On the front of a bicycle brake arm, a cam turns in a round eye to slacken the cable. This cover closes the eye and presses a spring washer that gives the cam its friction.

Datum: the cam's axis and the eye's front face; angles counter-clockwise from the front.

- Eye 19.4 mm in diameter outside, with a 12.7 mm bore. Cam 12.64 mm, standing 0.3 mm proud.
- Wave washer, 15.6 mm outside and 12.8 mm inside, gives 45 N at 0.9 mm height.
- A swivelling pin, 5.95 mm in diameter, comes through 2.4 mm off axis at 25° and ends 3.2 mm up. A screw with an 8.2 mm head seats on its end and retains the cover.
- The cover must turn with the cam, which has a 3.1 mm round notch in its edge, centred 6.1 mm out at 110°. The notch is free to 5.2 mm below the face.
- The pin's heavy side load must not reach the cover.
- Grit and rain; 100,000 a year.

The cover carries only the washer's 45 N, so PA6 is strong enough, and injection moulding forms every feature in one shot.

Its underside stands 0.9 mm above the eye, which sets the washer's height and keeps the cover off the cam. A skirt, 18.2 mm across, comes down to 0.35 mm from the eye. It surrounds the washer and narrows the way in for grit without rubbing.

A tongue 4.5 mm long drops into the cam's notch, so cover and cam turn together. Its end is 3.6 mm below the face, 1.6 mm short of the notch's blocked part, and it tapers to enter easily.

The hole for the pin is 6.25 mm, 0.15 mm clear all round, so the pin's side load stays in the cam. A shallow recess takes the screw head, which holds the cover down by the ring of plastic round the hole.

CAD program (FreeCAD, mm):

```python
"""Cam cover. Z is the cam's axis, +Z to the front; the eye's front face is at Z = 3.2."""

import math

import FreeCAD as App
import Part
from FreeCAD import Vector

PLAY = 0.1
EYE = (-3.5, 3.2)
LEVER_ANGLE = -5
CAM_ANGLE = 20
THROW = 2.4
SWIVEL = (THROW * math.cos(math.radians(CAM_ANGLE - LEVER_ANGLE)), THROW * math.sin(math.radians(CAM_ANGLE - LEVER_ANGLE)))
CAM_D = 12.64
COVER_UNDER = EYE[1] + 0.9
LUG_D = 3
LUG_R = 6.1
LUG_ANGLE = 110
TONGUE_L = 4.5  # stands in the cam's notch, above the lug that blocks its foot, and turns the cover with the cam
COVER_D, COVER_TOP_D, COVER_SKIRT, COVER_TOP, SCREW_SEAT = 18.2, 14.8, EYE[1] + 0.35, 7.2, 6.4
SCREW_D = 8.2
ANCHOR_PIN = 5.95
LUG = (LUG_R * math.cos(math.radians(LUG_ANGLE)), LUG_R * math.sin(math.radians(LUG_ANGLE)))


def circles(shape, radius):
    return [e for e in shape.Edges if isinstance(e.Curve, Part.Circle) and abs(e.Curve.Radius - radius) < 1e-3]


profile = [(0, COVER_UNDER), (8.1, COVER_UNDER), (8.2, COVER_SKIRT), (COVER_D / 2, COVER_SKIRT), (COVER_D / 2 - 0.1, COVER_SKIRT + 1.1),
           (COVER_TOP_D / 2, COVER_TOP), (0, COVER_TOP), (0, COVER_UNDER)]
cover = Part.Face(Part.makePolygon([Vector(x, 0, z) for x, z in profile]))
cover = cover.revolve(Vector(0, 0, 0), Vector(0, 0, 1), 360)
cover = cover.makeFillet(0.6, circles(cover, COVER_TOP_D / 2))
cover = cover.makeFillet(0.3, circles(cover, 8.1))

# the tongue
tongue_z = COVER_UNDER - TONGUE_L
tongue = Part.makeCone(LUG_D / 2 - 0.16, LUG_D / 2 - 0.03, TONGUE_L, Vector(*LUG, tongue_z))
tongue = tongue.common(Part.makeCone(CAM_D / 2 - 0.2, CAM_D / 2 - 0.1, TONGUE_L, Vector(0, 0, tongue_z)))
cover = cover.fuse(tongue)

screw_recess = Part.makeCone(SCREW_D / 2 + 0.3, SCREW_D / 2 + 0.5, 2, Vector(*SWIVEL, SCREW_SEAT))
screw_recess = screw_recess.makeFillet(0.3, circles(screw_recess, SCREW_D / 2 + 0.3))
anchor_hole = Part.makeCylinder(
    ANCHOR_PIN / 2 + 1.5 * PLAY,  # clear of the swivelling pin: the cam takes its pull
    5,
    Vector(*SWIVEL, SCREW_SEAT),
    Vector(0, 0, -1),
)
cover = cover.cut(screw_recess).cut(anchor_hole).removeSplitter()

result = cover
Part.show(result)
```
